In a rotary tiller a cross shaft runs inside a tube from the top gearbox to the side one. This piece joins the tube to the top gearbox and holds the shaft's bearing there. Distances are from its seating face, positive away from the gearbox.

1. Gearbox: 146 mm bore; six M10 tapped holes, 14.5 mm deep, on a 166 mm circle; face 188 mm across. A 1 mm gasket lies between that face and the seating face.
2. Bearing 6308, 40 × 90 × 23 mm, starting at −8 mm, where a gear's hub meets its inner ring. Load 17.5 kN radial and 4.9 kN thrust away from the gearbox.
3. A 40 × 62 × 7 mm shaft seal behind the bearing keeps oil out of the tube. Beyond it the shaft is 41 mm.
4. Tube: steel, 60.3 × 5 mm, permanently joined, carrying up to 956 N m of twist.
5. Outdoors. 400 a year.

One piece has to centre a bearing in a gearbox and be welded to a tube, so it is steel and not cast iron: S355, turned all over and painted outside.

From the gearbox outward it is a stack of seats on one axis; all sizes here are the finished ones. An 8 mm spigot, 145.94 mm across, centres it in the bore. The bearing's seat starts at the spigot's end and runs to a shoulder at 15 mm, which takes the thrust. The 62 mm seal seat follows, up to 24 mm. Then a 46 mm bore clears the shaft and leaves a wall between seal and tube.

The tube enters a 12 mm deep socket, 0.3 mm loose for welding. The neck tapers to 76 mm there, leaving nearly 8 mm of wall beside the weld. The bearing's seat has a tolerance of only 0.035 mm, and the weld's heat can pull it further than that. So the program draws the flange as it goes to the weld, with 1 mm of stock on the spigot, the seating face, the bearing's seat and shoulder and the seal's seat, to be turned off after welding. A jig holds the flange square to the tube for the weld: the socket's play alone would let the rim tip by 0.3 / 12 × 94 = 2.4 mm, more than the stock.

The bolting rim is 12 mm thick with six 11 mm holes. The twist puts 956 / 0.083 / 6 = 1.9 kN on each bolt. Behind the rim the neck is 110 mm across, so the bearing has 10 mm of steel round it.

The part in OpenSCAD (millimetres):

```openscad
// Tube flange, as it goes to the weld.

$fn = 192;

CLEAR_M10 = 11;
WELD_PLAY = 0.3;
B6308 = [40, 90, 23];
CROSS_SEAL = [40, 62, 7];
SPIGOT_D = 146;
FLANGE_RIM = 188;
FLANGE_CIRCLE = 83;
PLATE_T = 12;
PIPE_D = 60.3;
SPIGOT_R = SPIGOT_D / 2 - 0.03;
NECK_WAIST = 24;
NECK_SOCKET = 30;
NECK_END = 42;
NECK_SEAL = 32;  // the seal's seat is measured from the spigot's end
TOP_SPIGOT = -8;
STOCK = 1;  // turned off after welding
eps = 0.1;

// Radius of the bore round a bearing: N7, 0.02 tight.
function seat(bearing) = bearing[1] / 2 - 0.01;

// Blank of a flange of the shaft tube, whose spigot ends at that z; stock stands on its fitting surfaces.
module neck_blank(spigot, stock = 0) {
    shoulder = spigot + B6308[2];
    seal = spigot + NECK_SEAL;
    socket = (PIPE_D + WELD_PLAY) / 2;

    outside = [
        [SPIGOT_R - 1 + stock, spigot - stock],
        [SPIGOT_R + stock, spigot + 1 - stock],
        [SPIGOT_R + stock, -stock],
        [FLANGE_RIM / 2, -stock],
        [FLANGE_RIM / 2, PLATE_T],
        [55, PLATE_T],
        [55, NECK_WAIST],
        [38, NECK_END]
    ];
    bore = [
        [seat(B6308) + 0.5 - stock, spigot - stock],
        [seat(B6308) - stock, spigot + 1 - stock],
        [seat(B6308) - stock, shoulder - stock],
        [33 - stock, shoulder - stock],
        [CROSS_SEAL[1] / 2 - stock, shoulder + 1.5 - stock],
        [CROSS_SEAL[1] / 2 - stock, seal - stock],
        [23, seal - stock],
        [23, NECK_SOCKET],
        [socket, NECK_SOCKET],
        [socket, NECK_END]
    ];

    rotate_extrude()
        polygon(concat(outside, [for (i = [len(bore) - 1 : -1 : 0]) bore[i]]));
}

module flange() {
    difference() {
        neck_blank(TOP_SPIGOT, STOCK);
        for (a = [0 : 60 : 300])
            rotate([0, 0, a])
                translate([FLANGE_CIRCLE, 0, -STOCK - eps])
                    cylinder(d = CLEAR_M10, h = PLATE_T + STOCK + 2 * eps);
    }
}

flange();
```
